Between the front and back plates of an operator console runs a side wall, which this part forms. Measured from the back plate's outer face, that plate ends at 6 mm and the 2 mm front plate begins at 86 mm. Seen from the front, in mm from the lower left corner, the outline passes (0, 0), (150, 0), (185, 150), (282, 150), (282, 606) and (0, 606), with outside radii of 60, 60, 24, 18, 18 and 18. A handle hangs under the step at 282 to 185 mm, on an M8 screw 238 mm across and 60 mm from the back; it is pulled with up to 250 N, which an inner plate of 34 by 50 mm spreads. A cable enters the left side through a 22 mm grommet 457 mm up and 36 mm from the back. It comes from a machine panel whose front edge ends 12 mm behind the back plate, so the left side stands in open view. Coolant mist; 60 a year.

One strip of 2 mm S235, 80 mm wide, goes all the way round. Laser cutting makes the holes while it is flat; then it is bent to the outline and welded shut. Separate side pieces would mean a weld at every corner, each to be ground before painting.

The single seam lies halfway up the left side. It is a straight stretch, 154 mm below the cable's hole, so neither a bend nor the grommet disturbs it. The machine panel ends behind the console and does not hide this side, so the seam is ground flush before painting.

Steel lets the front plate be welded on, which makes a stiff tray and leaves only the back to be removed. The wall stays thin because the handle's pull is spread by the inner plate. The hole for its screw is a plain 9 mm, and the step is flat from 204 to 264 mm, enough for the handle's end.

The part in FreeCAD (millimetres):

```python
"""Console rim."""

import math
import FreeCAD as App
import Part
from FreeCAD import Vector

CONSOLE_AT, CONSOLE_DEPTH, CONSOLE_T, CONSOLE_BACK = (1018, -12, 1003), 86, 2, 6
CONSOLE = [(0, 0, 60), (150, 0, 60), (185, 150, 24), (282, 150, 18), (282, 606, 18), (0, 606, 18)]
GRIP_X = 238
BRACKET_Z = 1460
CLEAR = {3: 3.4, 4: 4.5, 5: 5.5, 6: 6.6, 8: 9, 10: 11, 12: 13.5, 16: 17.5}
X, Y, Z = Vector(1, 0, 0), Vector(0, 1, 0), Vector(0, 0, 1)
FRONT = Vector(0, -1, 0)  # (x, z), looking toward -y


def path(points, inset=0.0):
    """Lines and arcs through corners (x, z, radius), moved to their left by inset."""
    at, runs = [Vector(p[0], -CONSOLE_BACK, p[1]) for p in points], []
    for k, here in enumerate(at):
        before = (here - at[k - 1]).normalize()
        after = (at[(k + 1) % len(at)] - here).normalize()
        turn = math.atan2(before.cross(after).dot(FRONT), before.dot(after))
        left, side = FRONT.cross(before + after).normalize(), math.copysign(1, turn)
        tip = here + left * (inset / math.cos(turn / 2))
        r = points[k][2] - side * inset
        reach, rise = r * math.tan(abs(turn) / 2), r / math.cos(turn / 2) - r
        runs.append([tip - before * reach, tip + left * (side * rise), tip + after * reach])
    edges = []
    for k, run in enumerate(runs):
        edges.append(Part.LineSegment(runs[k - 1][-1], run[0]).toShape())
        edges.append(Part.Arc(*run).toShape())
    return Part.Wire(edges)


def prism(wire, depth):
    return Part.Face(wire).extrude(FRONT * depth)


CONSOLE_CABLE_Y, CONSOLE_CABLE_Z, CONSOLE_CABLE_D, GRIP_Y = -36, BRACKET_Z - CONSOLE_AT[2], 22, 60
SEAM_GAP = 0.5

depth = CONSOLE_DEPTH - CONSOLE_BACK
rim = prism(path(CONSOLE), depth).cut(prism(path(CONSOLE, CONSOLE_T), depth))

# The seam of the bent sheet, halfway up its last side
seam_z = (CONSOLE[-1][1] + CONSOLE[0][1]) / 2
seam = Part.makeBox(CONSOLE_T + 2, depth + 2, SEAM_GAP, Vector(-1, -CONSOLE_DEPTH - 1, seam_z - SEAM_GAP / 2))
grip_hole = Part.makeCylinder(CLEAR[8] / 2, CONSOLE_T + 2, Vector(GRIP_X, -GRIP_Y, CONSOLE[2][1] - 1), Z)
cable_hole = Part.makeCylinder(CONSOLE_CABLE_D / 2, CONSOLE_T + 2, Vector(-1, CONSOLE_CABLE_Y, CONSOLE_CABLE_Z), X)
rim = rim.cut(seam).cut(grip_hole).cut(cable_hole)

result = rim
Part.show(result)
```
